- Carries a servo motor's rotor and drives the machine: 21.6 N m peak, 3000 r/min, 980 N across at the tip, 490 N along.
- Datum: flange face, positive toward the output.
- Output: 24 h6 from 5 to 55 mm; keyway 8 N9 x 36, 4 mm deep, 5 mm from the tip; M8 thread in the end.
- Oil seal for 30 mm, from -4.5 to 2.5 mm.
- Front bearing, 30 mm bore, from -7.5 to -23.5 mm. It takes thrust both ways; a 1.5 mm circlip is available.
- Rotor core, bore 32 H6, from -30 to -105 mm.
- Rear bearing, 20 mm bore, from -111.5 to -125.5 mm.
- Encoder coupling: a 16 mm disc whose front face is at -127.2 mm, with a slot 4.97 mm wide and 2.7 mm deep. It must run without backlash.
- 20,000 a year.

Everything has to slide on from one end or the other, so the diameters fall away from a 37 mm collar between the front bearing and the core. Going forward they are 30 and 24 mm, and going back 32, 26 and 20 mm.

I turn it from C45 bar and grind all seats between centres. Both centre holes have 60° cones, 10 mm wide at the mouth in front and 4 mm at the rear; a 60° centre would touch 90° cones only along an edge. Each ground seat ends in a relief 2 mm wide and 0.25 mm deep, so the wheel runs out and the bearings meet their shoulders. The relief at the output shoulder is the weakest place: 980 N x 50 mm on 23.5 mm gives 38 MPa, which leaves C45 ample room for the notch.

The core's seat is 32.05 mm for a shrink fit. The collar takes forward thrust, and a circlip groove of 28.6 mm the rearward.

The oil seal's lip rubs on the 30 mm diameter at 4.7 m/s, which calls for about 55 HRC. Plain C45 has only about 200 HB, and the lip would wear a groove into it and leak. So I have the shaft induction-hardened to 55 HRC under the seal, from -4.5 to 2.5 mm, before it is ground.

At the rear, a tongue 5 mm wide and 3 mm long enters the coupling by 2.3 mm. Its flanks are ground to ±0.01 mm, as the slot grips by only 0.03 mm.

The part in build123d (millimetres):

```python
"""Shaft."""

import math
from build123d import *

TAP_DRILL = {3: 2.5, 4: 3.3, 5: 4.2, 8: 6.8}
FRONT_BEARING, FRONT_BEARING_AT = (30, 62, 16), -7.5  # 6206
REAR_BEARING, REAR_BEARING_AT = (20, 47, 14), -111.5  # 6204
FRONT_BEARING_END = FRONT_BEARING_AT - FRONT_BEARING[2]
REAR_BEARING_END = REAR_BEARING_AT - REAR_BEARING[2]
CIRCLIP_GROOVE_D, CIRCLIP_GROOVE_W, CIRCLIP_T = 28.6, 1.6, 1.5  # DIN 471, 30 x 1.5
CIRCLIP_FLANK = FRONT_BEARING_AT + CIRCLIP_T + 0.05
STACK_FRONT, SHEETS, SHEET_T = -30, 150, 0.5
STACK_L = SHEETS * SHEET_T
STACK_REAR = STACK_FRONT - STACK_L
SHAFT_D, SHAFT_OUT, SHAFT_USABLE = 24, 55, 50  # 24 h6
KEYWAY_W, KEYWAY_DEEP, KEYWAY_L, KEYWAY_FROM_TIP = 7.98, 4.1, 36, 5  # DIN 6885 A: 8 N9 wide and 4 +0.2 deep, cut to the middle of both bands
TIP_THREAD_DEEP = 20
SEAT_GRIP = 0.01  # the bearing seats are so much over size as drawn
COLLAR_D, CORE_SEAT_D, ABUTMENT_D = 37, 32.05, 26
RELIEF_W, RELIEF_DEEP = 2, 0.25
TONGUE_W, TONGUE_L, STUB_D = 5, 3, 15  # for the encoder's coupling
SHAFT_END = REAR_BEARING_END - 1 - TONGUE_L
CENTRE_D, CENTRE_MOUTH, CENTRE_DEEP, CENTRE_ANGLE = 2, 4, 4, 60  # the angle holds for both ends
COUPLING_D = 16


def outline(corners, plane=Plane.XY):
    """A closed outline through corners; a third number rounds that corner."""
    with BuildSketch(plane) as sketch:
        with BuildLine():
            Polyline(*[c[:2] for c in corners], close=True)
        make_face()
        for c in corners:
            if len(c) == 3:
                fillet(sketch.vertices().sort_by_distance((c[0], c[1], 0))[0], c[2])
    return sketch.sketch


def half_section(*corners):
    """An outline of (radius, z), to revolve about z."""
    return outline(corners, Plane.XZ)


def beside_tongue(z):
    """What is milled away on both sides of a coupling's tongue."""
    with BuildSketch(Plane.XY.offset(z)) as sketch:
        with GridLocations(TONGUE_W + COUPLING_D, 0, 2, 1):
            Rectangle(COUPLING_D, COUPLING_D)
    return sketch.sketch


SHAFT_SHOULDER = SHAFT_OUT - SHAFT_USABLE
SHAFT_SEATS = {
    "output": (SHAFT_D, SHAFT_SHOULDER, SHAFT_OUT),
    "front bearing": (FRONT_BEARING[0] + SEAT_GRIP, FRONT_BEARING_END, SHAFT_SHOULDER),  # induction-hardened to 55 HRC under the oil seal, from -4.5 to 2.5, before grinding
    "core": (CORE_SEAT_D, STACK_FRONT, STACK_REAR),
    "rear bearing": (REAR_BEARING[0] + SEAT_GRIP, REAR_BEARING_AT, SHAFT_END + TONGUE_L),
}
SHAFT_LEADS = {"output": (1, 1), "front bearing": (1, 2), "core": (0.5, 1.5), "rear bearing": (0.5, 1)}  # lead-in: deep, long


def seat_corners(name):
    """A seat from its shoulder outward: relief groove, diameter, lead-in."""
    (d, shoulder, end), (deep, long) = SHAFT_SEATS[name], SHAFT_LEADS[name]
    way, r = math.copysign(1, end - shoulder), d / 2
    return [(r - RELIEF_DEEP, shoulder), (r - RELIEF_DEEP, shoulder + way * RELIEF_W), (r, shoulder + way * RELIEF_W), (r, end - way * long), (r - deep, end)]


with BuildPart() as shaft:
    revolve(half_section((0, SHAFT_OUT), *reversed(seat_corners("front bearing") + seat_corners("output")), (COLLAR_D / 2, FRONT_BEARING_END), (COLLAR_D / 2, STACK_FRONT), *seat_corners("core"),
                         (ABUTMENT_D / 2, STACK_REAR), (ABUTMENT_D / 2, REAR_BEARING_AT), *seat_corners("rear bearing"), (STUB_D / 2, SHAFT_END + TONGUE_L), (STUB_D / 2, SHAFT_END), (0, SHAFT_END)), Axis.Z)
    extrude(beside_tongue(SHAFT_END), amount=TONGUE_L, mode=Mode.SUBTRACT)
    with BuildSketch(Plane.XY.offset(CIRCLIP_FLANK)):
        Circle(COLLAR_D / 2)
        Circle(CIRCLIP_GROOVE_D / 2, mode=Mode.SUBTRACT)
    extrude(amount=-CIRCLIP_GROOVE_W, mode=Mode.SUBTRACT)
    with BuildSketch(Plane((0, SHAFT_D / 2, SHAFT_OUT - KEYWAY_FROM_TIP - KEYWAY_L / 2), x_dir=(0, 0, 1), z_dir=(0, 1, 0))):
        SlotOverall(KEYWAY_L, KEYWAY_W)
    extrude(amount=-KEYWAY_DEEP, mode=Mode.SUBTRACT)
    # centre holes; the front one is tapped M8 for a pulley's screw
    revolve(half_section((0, SHAFT_OUT), (5, SHAFT_OUT), (4, SHAFT_OUT - 1 / math.tan(math.radians(CENTRE_ANGLE / 2))), (4, SHAFT_OUT - TIP_THREAD_DEEP), (TAP_DRILL[8] / 2, SHAFT_OUT - TIP_THREAD_DEEP),
                         (TAP_DRILL[8] / 2, SHAFT_OUT - TIP_THREAD_DEEP - 4), (0, SHAFT_OUT - TIP_THREAD_DEEP - 6)), Axis.Z, mode=Mode.SUBTRACT)
    with Locations(Plane((0, 0, SHAFT_END), z_dir=(0, 0, -1))):
        CounterSinkHole(CENTRE_D / 2, CENTRE_MOUTH / 2, CENTRE_DEEP, CENTRE_ANGLE)

result = shaft.part
```
